- Anchors the lower end of a gas strut that holds up a machine's hood.
- It goes on a bare steel wall, 3 mm thick and painted later, which has a 6.6 mm hole on the strut pin's axis. The wall ends 15 mm from that axis on one side.
- The strut's eye is 7 mm wide, and its middle runs 11 mm from the wall, in line with the bracket on the hood. From 14 mm off the pin's axis the strut widens to a body 15 mm across, which runs 3.5 mm from the wall.
- The pin is a bought shoulder screw: 6 mm shoulder, 10 mm long, with an M5 thread 6 mm long.
- The strut pushes with 60 N across the pin, and swings as the hood turns through 87 degrees.
- Machines need 1,200 a year, for indoor use.

The 3 mm wall alone would give an M5 thread fewer than four turns, so the pad's task is thread length and a wider footing. I cut it from 6 mm S235 plate by laser, tumble it, tap it M5 right through and weld it to the wall. That gives 7.5 turns, and all of the pin's thread is used.

Thickness is limited from the other side. The eye's near face runs 11 - 3.5 = 7.5 mm from the wall, so 6 mm leaves 1.5 mm of air.

The pad is 22 mm square. That leaves 4 mm of wall beside it at the near edge for the weld. The strut's 60 N acts 11 mm from the wall, or 660 N mm, which is only about 30 N as a pull across the pad's width. The 5 mm corners let the weld run round without a stop. They also keep the pad within 13.5 mm of the pin's axis, short of the strut's body, which runs closer to the wall than the pad's face.

The model, in build123d:

```python
"""Strut pad."""

from functools import cache
from build123d import *

UP = (0, 0, 1)
RIGHT = (1, 0, 0)
BACK = (0, 1, 0)
ORIGIN, CUT = [(0, 0, 0)], Mode.SUBTRACT


def both(half, middle=0):
    return middle - half, middle + half


STRUT_PAD = 6


def facing(points, way=UP, lift=0):
    """Places at the points whose z looks along way, lifted along it; on a wall their y is up."""
    across = Vector(RIGHT) if way[2] else Vector(UP).cross(Vector(way))
    return [Location(Plane(Vector(p) + Vector(way) * lift, across, way)) for p in points]


def sketch(plane, corners):
    """A closed outline through corners (u, v) or (u, v, radius)."""
    with BuildSketch(plane) as s:
        Polygon(*[c[:2] for c in corners], align=None)
        for u, v, radius in (c for c in corners if len(c) > 2 and c[2]):
            fillet(s.vertices().sort_by_distance((u, v, 0))[0], radius)
    return s.sketch


def rectangle(us, vs, radius=0):
    return [(us[0], vs[0], radius), (us[1], vs[0], radius), (us[1], vs[1], radius), (us[0], vs[1], radius)]


def prism(axis, corners, span, mode=Mode.ADD):
    """An outline in (y, z), (x, z) or (x, y), extruded along axis "x", "y" or "z", or along a plane's normal, over span."""
    if isinstance(axis, Plane):
        plane, way = axis.offset(min(span)), axis.z_dir
    else:
        plane, way = {"x": (Plane.YZ.offset(min(span)), RIGHT), "y": (Plane.XZ.offset(-min(span)), BACK), "z": (Plane.XY.offset(min(span)), UP)}[axis]
    extrude(sketch(plane, corners), abs(span[1] - span[0]), dir=way, mode=mode)


def rod(points, way, d, span, mode=Mode.ADD):
    """Cylinders at the points, over span along way."""
    with Locations(*facing(points, way, min(span))):
        Cylinder(d / 2, abs(span[1] - span[0]), align=(Align.CENTER, Align.CENTER, Align.MIN), mode=mode)


@cache
def make_strut_pad():
    with BuildPart() as p:
        prism("z", rectangle(both(11), both(11), 5), (0, STRUT_PAD))
        rod(ORIGIN, UP, 5, (0, STRUT_PAD), CUT)
    return p.part


result = make_strut_pad()
```
